A 250 g toy robot drives on two small wheels with soft tyres. Design the hard part of the wheel. Datum: the face of the axle's collar that the hub is pressed against, outward positive.

- Axle: 2 mm steel, knurled, standing 5.15 mm out of the collar.
- Tyre: a soft ring, 22 mm outside and 5.5 mm wide, with a 16.7 mm bore and a groove 0.65 mm deep round the middle of the bore. Its middle plane lies at 2.95 mm.
- The housing's wall is at 7.2 mm opposite the hub, and at 6.2 mm near the top of the tyre.
- Load 1.2 N, torque up to 39 mN m, both directions.
- The tyre must not walk off when the toy turns on the spot.
- The hub must not split or work loose, and is never taken off again.
- 200,000 a year.

The hub is where such wheels fail, so it decides the rest. Its bore is 1.97 mm for the 2 mm axle, a stretch of 1.5%, with about 1.3 mm of wall round it. The knurl carries the torque, so the fit needn't be tighter.

The bore is blind. Its 0.9 mm end gives a place for the gate on the axis, and the plastic then flows evenly round the bore and leaves no weld line to split. Acetal suits this: tough, and it keeps its grip under lasting strain better than ABS.

A 1.3 mm web joins the hub to a rim 17 mm across, which stretches the tyre by about 2%. A bead, 0.6 mm high, runs round the middle of the rim and sits in the tyre's groove, so side forces can't push the tyre off. The mould parts through this bead.

The model, in CadQuery:

```python
"""Wheel. About its middle plane. The bead on the rim keeps the tyre on, and the hub is shut at its outer end."""

import cadquery as cq

RIM_D = 17
WHEEL_W = 5.5
WHEEL_X = 43.9
END_PLAY = 0.15
HUB_END = 0.9
PIN_X = 32.5
PLATE_X = 41.9
AXLE_D, AXLE_X, AXLE_L, PRESS = 2, PIN_X + 0.05, 16.3, 0.03  # 1.5% of strain in the hubs; the knurls carry the torque
JOURNAL = (PLATE_X - END_PLAY, WHEEL_X - 0.2)


def press_bore(at, depth):
    """The bore of a hub on a knurled 2 mm shaft, with its lead-in."""
    r = (AXLE_D - PRESS) / 2
    return (
        cq.Workplane("XZ", origin=at)
        .polyline([(0, 0), (r + 0.2, 0), (r, 0.3), (r, depth), (0, depth)])
        .close()
        .revolve(360, (0, 0), (0, 1))
    )


rim, half = RIM_D / 2, WHEEL_W / 2
seat, bore = JOURNAL[1] - WHEEL_X - half, AXLE_X + AXLE_L + 0.2 - JOURNAL[1]
side = [(2.4, 0.65), (rim - 1.3, 0.65), (rim - 1.2, half), (rim - 0.25, half), (rim, half - 0.3), (rim, 0.9), (rim + 0.6, 0.5)]
top = seat + bore + HUB_END
wheel = (
    cq.Workplane("XZ")
    .polyline([(0, top), (2.3, top), *side, *((r, -h) for r, h in reversed(side)), (2.3, seat), (0, seat)])
    .close()
    .revolve(360, (0, 0), (0, 1))
    .cut(press_bore((0, 0, seat), bore))
)

result = wheel
```
